This cushion ends the downward stroke of a robot's tool shaft. It lies in a fixed steel seat and is met by a collar on the shaft.

Heights count from the floor of the seat's pocket, which is Ø50.4 and 1 deep, with a Ø30 hole through it. The Ø25 shaft slides and turns in the middle. The collar is Ø45, with a slit and a notch that leave about 750 mm² of flat underside outside Ø30. At the end of the working stroke it is 11 above the floor. The cushion should be met just after that.

In normal use it takes the drive's 900 N at creeping speed. In the worst case, 22 kg comes down 200 mm with the brake released. Some grease will reach it. 300 a year.

Grease rules out natural rubber, so I take NBR sheet and cut a flat ring on a steel-rule die, which is cheap at 300 a year. It is glued into the pocket.

The ring is 10 mm thick, so the collar meets it 1 mm after the working stroke. The outside is Ø50 for the pocket, and the Ø30 bore matches the seat and leaves 2.5 mm round the shaft. The collar presses on about 750 mm². The drive's force and the weight make 900 + 22 × 9.81 = 1116 N, so 1.5 MPa, which is mild.

The fall is harder. It brings up to 22 × 9.81 × 0.2 = 43 J. To stop it within half the ring's thickness would take a mean force of 43/0.005 = 8.6 kN, and NBR is too soft for that. With a shear modulus of about 2 MPa, the 7500 mm³ under the collar take up only some 9 J at half squeeze. So the fall crushes the ring to about a quarter of its thickness, and the force peaks at well over 20 kN. That case has to be tested, with shaft, collar and seat checked for damage, and the ring replaced after it. If they don't bear it, a ring of the same size in stiffer polyurethane is the next to try.

The part in build123d (millimetres):

```python
"""Drop buffer. Ends the downward stroke, and catches a loaded quill that falls with its brake released."""

from build123d import *

DROP_BUFFER = (30, 50, 10)
LOW = (Align.CENTER, Align.CENTER, Align.MIN)


def outline(corners, plane=Plane.XY):
    """A polygon; a corner (u, v, radius) is rounded."""
    with BuildSketch(plane) as sketch:
        area = sum(a[0] * b[1] - a[1] * b[0] for a, b in zip(corners, [*corners[1:], corners[0]]))
        Polygon(*[c[:2] for c in (corners if area > 0 else corners[::-1])], align=None)
        for u, v, *radius in corners:
            if radius:
                fillet(sketch.vertices().sort_by_distance((u, v, 0))[0], radius[0])
    return sketch.sketch


def section(corners):
    """Half a section (r, z), to be revolved about z."""
    return outline(corners, Plane.XZ)


def up(z, x=0, y=0):
    return Plane((x, y, z))


def turned(corners, x=0):
    with BuildPart() as part:
        revolve(section(corners), Axis.Z)
    return Pos(x, 0, 0) * part.part


def sink(plane, places, corners):
    """Cuts a round hole with this half section at each place on a face."""
    tool = turned(corners)
    add([plane.location * Pos(*place) * tool for place in places], mode=Mode.SUBTRACT)


def drill(plane, places, d, depth, mouth=0, above=0):
    """Plain holes or counterbores with a flat end."""
    r = d / 2
    top = [(0, above), (r + mouth, above)] if above else [(0, 0)]
    rim = [(r + mouth, 0), (r, -mouth)] if mouth else [] if above else [(r, 0)]
    sink(plane, places, [*top, *rim, (r, -depth), (0, -depth)])


def flat_ring(bore, outside, t):
    with BuildPart() as part:
        Cylinder(outside / 2, t, align=LOW)
        drill(up(t), [(0, 0)], bore, t)
    return part.part


result = flat_ring(*DROP_BUFFER)
```
